Parcels of up to 20 kg in all ride in the hold of a delivery robot. Design the wall round the hold; its floor panel is a separate piece, cut to match.

- Datum: the ground under the middle axle, x forward.
- Room: x −172 to 266, where a foam bar seals the foot of the front bulkhead, and 134 mm to each side of the middle.
- The wall stands on the floor panel's top face, 235.7 mm up.
- The shut lid is flat, 582 mm up. Between it and the wall's top edge lies a foam seal 5 mm wide and 6 mm thick, to be squeezed by a quarter.
- At least 30 litres inside.
- It must cushion parcels in braking and over kerbs, and shrug off rain when the lid is open.
- It has to lift out by hand for access below.
- 20 a year.

The wall should cushion the load and weigh little, so I make it of 10 mm polypropylene foam sheet, which takes up hardly any water. A moulded foam box would need a tool that 20 a year can't pay for. Instead, a flat band is cut by laser, bent hot round a form at four corners, and butt-welded at the middle of the back.

Outside it measures 435 × 262 mm, which leaves 2 mm behind, 1 mm in front and 3 mm at each side for lifting out. The corners have a 30 mm radius outside and 20 mm inside, gentle enough for bending the sheet.

The seal sets the height. At 4.5 mm squeezed, the top edge must lie at 577.5 mm, so the band is 341.8 mm high. Inside, 415 × 242 × 341.8 mm less the corners gives 34 litres. The 10 mm edge carries the 5 mm seal with room on both sides.

The part in CadQuery (millimetres):

```python
"""Cargo liner. Wall of the 34 litre hold: a band of polypropylene foam sheet, bent hot and butt-welded at the back."""

import cadquery as cq

FOAM_T, FOAM_SQUEEZE, RUBBER_SQUEEZE = 6, 1.5, 0.2  # a quarter of the foam, a fifth of flat rubber
FRAME_TOP = 166
POST_H = 55
FLAT_SEAL_T = 1.5
SHEET = 2
DECK_Z = FRAME_TOP + POST_H
HATCH_T = 1.5
DECK_TOP = DECK_Z + SHEET
HATCH_Z = DECK_TOP + (1 - RUBBER_SQUEEZE) * FLAT_SEAL_T
HOLD_X, HOLD_Y, HOLD_WALL, HOLD_R, HOLD_SEAM = (-170, 265), 131, 10, 30, 0.2
HOLD_FLOOR = HATCH_Z + HATCH_T + HOLD_WALL
LID_PAN_Z = 582
HOLD_TOP = LID_PAN_Z - FOAM_T + FOAM_SQUEEZE


def hold_block(inset):
    return (
        cq.Workplane("XY", origin=(sum(HOLD_X) / 2, 0, HOLD_FLOOR))
        .rect(HOLD_X[1] - HOLD_X[0] - 2 * inset, 2 * (HOLD_Y - inset))
        .extrude(HOLD_TOP - HOLD_FLOOR)
        .edges("|Z")
        .fillet(HOLD_R - inset)
    )


seam = (
    cq.Workplane("XY", origin=(HOLD_X[0], 0, HOLD_FLOOR))
    .rect(3 * HOLD_WALL, HOLD_SEAM)
    .extrude(HOLD_TOP - HOLD_FLOOR)
)

result = hold_block(0).cut(hold_block(HOLD_WALL)).cut(seam)
```
